Each front wheel of an outdoor robot vehicle runs on a fixed axle that stands out from a steel steering knuckle. Distances are from the outer face of the knuckle's web, which is 6 mm thick with a 16 mm hole.

1. Two 6003 bearings (17 × 35 × 10 mm) sit at 14 to 24 mm and at 52 to 62 mm, with a loose spacer between their inner rings. The hub turns with the outer rings.
2. An M12 lock nut, 14.4 mm high, clamps the inner rings over a 2.5 mm washer.
3. The tyre's middle is at 41 mm and its radius is 160 mm. It carries 300 N, and in a bend 210 N sideways at the ground.
4. The hub must come off for service; the axle stays on the knuckle for good.
5. 80 a year, used in rain and dirt.

It stays on the knuckle for good, so it is welded there. S355 welds well and is strong enough, and all the diameters come from one turning job. A 15.9 mm spigot, as long as the web is thick, centres it in the hole.

A 22 mm collar fills the first 14 mm and gives the inner bearing its shoulder. Outside the weld, the highest bending stress is where the seat meets that collar: 300 × 27 + 210 × 160 = 42 N m on 17 mm, or about 87 MPa.

The load always points the same way on the inner rings, so they need no press fit. The seat is 16.98 mm and the hub slides off by hand. It ends 0.5 mm short of the outer bearing's face, so the washer clamps the ring and not the axle. Behind that, a 9.4 mm relief lets the M12 thread run out. The seat and the thread are masked when the knuckle is painted.

CAD program (CadQuery, mm):

```python
"""Stub axle. z runs outward from the vehicle's middle; the outer face of the knuckle's web is at z = 240."""

import cadquery as cq

PRESS = 0.02  # here the play of the bearings' seat, which is so much under their bore
PLATE = 6.0
KINGPIN_Y = 205
KNUCKLE_WEB = 35
FRONT_BEARING, FRONT_BEARING_Y = (17, 35, 10), (254, 292)  # 6003

FRONT_SEAT = (FRONT_BEARING_Y[0], FRONT_BEARING_Y[1] + FRONT_BEARING[2])
WEB_Y = KINGPIN_Y + KNUCKLE_WEB

d = FRONT_BEARING[0] - PRESS
stub = (
    cq.Workplane("XY", origin=(0, 0, WEB_Y - PLATE))
    .circle(15.9 / 2).extrude(PLATE)
    .faces("<Z").edges().chamfer(0.8)
    .faces(">Z").workplane().circle(22 / 2).extrude(FRONT_SEAT[0] - WEB_Y)
    .faces(">Z").workplane().circle(d / 2).extrude(FRONT_SEAT[1] - 0.5 - FRONT_SEAT[0])
    .faces(">Z").edges().chamfer(0.5)
    .faces(">Z").workplane().circle(9.4 / 2).extrude(3)
    .faces(">Z").workplane().circle(12 / 2).extrude(16.5)
    .faces(">Z").edges().chamfer(1.2)
)

result = stub
```
